We need the seal between a motor housing and its terminal box. Coolant mist and splashes must stay out, to IP55.

Both faces are flat, 73 mm square with 5 mm corner radii. On the housing only a rim 4 mm wide is solid, apart from screw bosses. Take the centre as origin. The box's face has four blind cored holes, up to 5.6 mm across, at (±31.5, ±31.5). Four round lands on the box, 7.6 mm across at (±21, ±29.5), touch the housing and hold the faces 0.85 mm apart. They are the electrical bond, so nothing may get under them. An earthing post, 8.9 mm across, stands at (0, 26). Motor leads pass between x = ±27 and from y = −23 to +16, and that area must stay open.

The motor runs warm. 10,000 a year.

Flat faces held at a fixed gap call for a flat sheet: 1 mm nitrile rubber, which stands coolant and oil. The 0.85 mm gap squeezes it by 15%, and the lands prevent more.

The outline follows the 73 mm faces. One opening of 63 x 46 mm frees the leads and leaves a 5 mm band at the sides, enough to cover the 4 mm rim. At the corners the box's cored holes narrow the pressed rubber to 2.2 mm, still unbroken, so the gasket's corners must stay whole. The bands at top and bottom are 13.5 mm wide, because they also surround the lands.

The land holes are 8 mm, so the rubber stays clear of the bond. A rounded slot, 10.5 mm wide, runs from the opening round the earthing post and leaves 5.25 mm of rubber beyond it. No web is narrower than 2.5 mm, so a steel-rule die can cut it and it does not tear in handling.

The model, in build123d:

```python
"""Box gasket."""

from build123d import *

BOX_BASE = 73
BOX_R = 6
GASKET_T = 1
BOX_SCREW = (21, 29.5)
LAND_D = 7.5
EARTH_Y = 26
EARTH_D = 8.5


def corners(x, y):
    return [(x, y), (-x, y), (-x, -y), (x, -y)]


with BuildPart() as gasket:
    with BuildSketch():
        RectangleRounded(BOX_BASE, BOX_BASE, BOX_R - 1)
        RectangleRounded(BOX_BASE - 10, 2 * BOX_SCREW[1] - 13, 3, mode=Mode.SUBTRACT)
        with Locations((0, EARTH_Y - 3)):
            SlotCenterToCenter(6, EARTH_D + 2, rotation=90, mode=Mode.SUBTRACT)
        with Locations(*corners(*BOX_SCREW)):
            Circle((LAND_D + 0.5) / 2, mode=Mode.SUBTRACT)
    extrude(amount=GASKET_T)

result = gasket.part
```
